Bearing widths vary, so each revolving lathe centre needs its own spacer between a screwed cap and the head. With the end play just gone, the gap between the two faces measures 0.36 to 0.76 mm, usually about 0.51. The spacer must be 0.01 mm thinner than the measured gap, to leave a light preload.

It lies round the cap's Ø56 neck. The head's face begins at Ø57.5, outside a chamfer, and the cap's flange is flat out to Ø64.4. Tightening clamps it with roughly 5 kN while the cap turns against it. It must not creep or dent, because that would change the bearing setting. Some oil and coolant will reach its edge. We build 3,000 centres a year, with one spacer in each.

Thickness is the only critical size, and it differs from one centre to the next. I use a flat ring of hardened spring steel, laser cut from 0.8 mm strip. That leaves stock to grind both faces to any thickness from 0.35 to 0.75 mm; 0.5 is the nominal. Cutting from strip that is already hard avoids the warping that hardening a thin ring would bring.

The Ø56.5 bore slips over the neck with 0.25 mm a side, close enough to centre it. The Ø64 outside stays within the flange's flat. The ring bears from Ø57.5 to Ø64, about 620 mm², so 5 kN presses at 8 MPa, far too little to dent it. It is deburred before grinding, so that it lies flat, and again afterwards, since grinding raises a fine burr and a raised edge would hold the faces apart. Then it is oiled against rust.

CAD program (build123d, mm):

```python
"""Shim."""

from build123d import *

THREAD_D = 56
THREAD_CLEAR_D = THREAD_D + 0.5
SHIM_BORE, SHIM_OD = THREAD_CLEAR_D, 64
SHIM = 0.5  # 0.35 to 0.75, ground 0.01 thinner than the gap at which the end play is gone, for about 600 N of preload
bore = SHIM_BORE
outside = SHIM_OD
width = SHIM

with BuildPart() as ring:
    with BuildSketch():
        Circle(outside / 2)
        Circle(bore / 2, mode=Mode.SUBTRACT)
    extrude(amount=width)

result = ring.part
```
